To charge a pool robot, its owner sets a charger with two cups on two bare metal contacts, and each cup takes a round head 7 mm across. Design that contact. It goes down through a plastic boss, 7.5 mm across, with a hole of 3.45 mm that is wider below a depth of 3.75 mm; the top of the boss is the datum and has a recess 6 mm across and 0.75 mm deep for an O-ring of 3.5 × 1 mm. A circuit board with a 3.2 mm hole lies between 17.3 and 18.5 mm below the datum and is clamped from underneath by an M3 nut 2.4 mm high. Everything must end within 25 mm, where resin closes the box. It carries 8.4 V and 0.6 A, and sits in chlorinated water between charges. Two per robot make 60,000 a year.

One piece of 316 stainless does three things: it takes the charger, closes the hole and carries the current to the board. At 60,000 a year it is cold headed, and its thread is rolled.

The head is 7 mm across, as the cup asks, and 2.6 mm high with a domed top for the cup to slide over. Its flat underside covers the 6 mm recess all round and squeezes the 1 mm cord to 0.75 mm, by 25 %.

The 3.5 mm shank presses into the 3.45 mm hole, so the stud stays put while the nut is tightened. From 15.3 mm down it is 3 mm thick and passes the board's 3.2 mm hole.

The nut ends 18.5 + 2.4 = 20.9 mm down, and the stud is 22 mm long. The thread covers the last 5.5 mm, so it starts 0.8 mm above the board and the nut can clamp it fully.

The part in build123d (millimetres):

```python
"""Stud."""

from build123d import *

STUD_HEAD = (7, 2.6)
STUD_Z = 98.3
STUD_D = 3.5
STUD_L = 22
PANEL_Z = 79.8
PANEL_T = 1.2


def stud_profile(tail):
    r, (head, high) = STUD_D / 2, STUD_HEAD
    neck = PANEL_Z + PANEL_T + 2 - STUD_Z
    return [(0, -STUD_L), (tail / 2 - 0.3, -STUD_L), (tail / 2, 0.4 - STUD_L), (tail / 2, neck), (r, neck + 1), (r, 0), (head / 2, 0), (head / 2, 0.4), stud_dome()[0], (0, high)]


def stud_dome():
    high = STUD_HEAD[1]
    return (2, high - 0.8), (1.1, high - 0.22), (0, high)


with BuildPart() as stud:
    with BuildSketch(Plane.XZ):
        with BuildLine():
            points = stud_profile(3)  # M3 tail
            Polyline(points[-1], *points[:-1])
            ThreePointArc(stud_dome())
        make_face()
    revolve(axis=Axis.Z)

result = stud.part
```
